- Push-button top for the front of a panel instrument, worked by a fingertip.
- Datum: the inner face of the instrument's front wall, which is 2 thick.
- Hole in that wall: 9.8 diameter; the keys stand 14 apart.
- Switch below: round stem 3.5 diameter, its end level with the datum, moving 0.25 inwards at 2.5 N. It also returns the key.
- The key must stay on the stem without glue, and must not fall out forwards if it comes loose.
- Nothing may hold the switch pressed when the parts are at the ends of their tolerances.
- It must still stand proud of the wall when pressed.
- No gap round it may pass a 1 mm wire.
- Three per instrument, 3,000 a year.

The switch gives only 0.25 mm of travel, so a key that touched the wall from behind could hold it pressed. The flange therefore sits 0.5 mm clear of the wall. It is 11.4 mm across, too wide for the 9.8 mm hole, so a loose key stays in.

The button is 9.1 mm at the flange and 9 mm at the top. Pushed fully to one side, it leaves at most 0.8 mm. It stands 0.8 mm proud, and 0.55 mm when pressed. Its top edge is rounded 0.5 mm for the finger.

The socket is 3.7 mm wide, with three ribs that reach 0.1 mm into the stem's outline. They crush as the key is pushed on, and so grip a stem a little over or under size, where a plain bore would be loose or split. PC-ABS is moulded with the parting line at the flange, and the core forms the socket.

CAD program (FreeCAD, mm):

```python
"""Key. Three crush ribs grip the switch's stem; z = 0 is the face of the flange that keeps it behind the bezel."""

import FreeCAD as App
import Part
from FreeCAD import Vector

WALL = 2
KEY_D = 9
KEY_PROUD = 0.8
STEM_D = 3.5
KEY_GAP, RIB_R, RIB_CRUSH = 0.5, 0.5, 0.1

height = KEY_GAP + WALL + KEY_PROUD
key = Part.makeCone(KEY_D / 2 + 0.05, KEY_D / 2, height)
key = key.makeFillet(0.5, [e for e in key.Edges if e.CenterOfMass.z > height - 0.01])
flange = Part.makeCylinder(KEY_D / 2 + 1.2, 1.2, Vector(0, 0, -1.2))
socket = Part.makeCone(3, 3.1, 3, Vector(0, 0, -3))
key = key.fuse(flange).fuse(socket).removeSplitter()

bore = Part.makeCylinder(STEM_D / 2 + 0.1, 3 + KEY_GAP, Vector(0, 0, -3))
rib = Part.makeCylinder(RIB_R, 3 + KEY_GAP, Vector(STEM_D / 2 - RIB_CRUSH + RIB_R, 0, -3))
for i in range(3):
    bore = bore.cut(rib.rotated(Vector(0, 0, 0), Vector(0, 0, 1), i * 120))

result = key.cut(bore).removeSplitter()
Part.show(result)
```
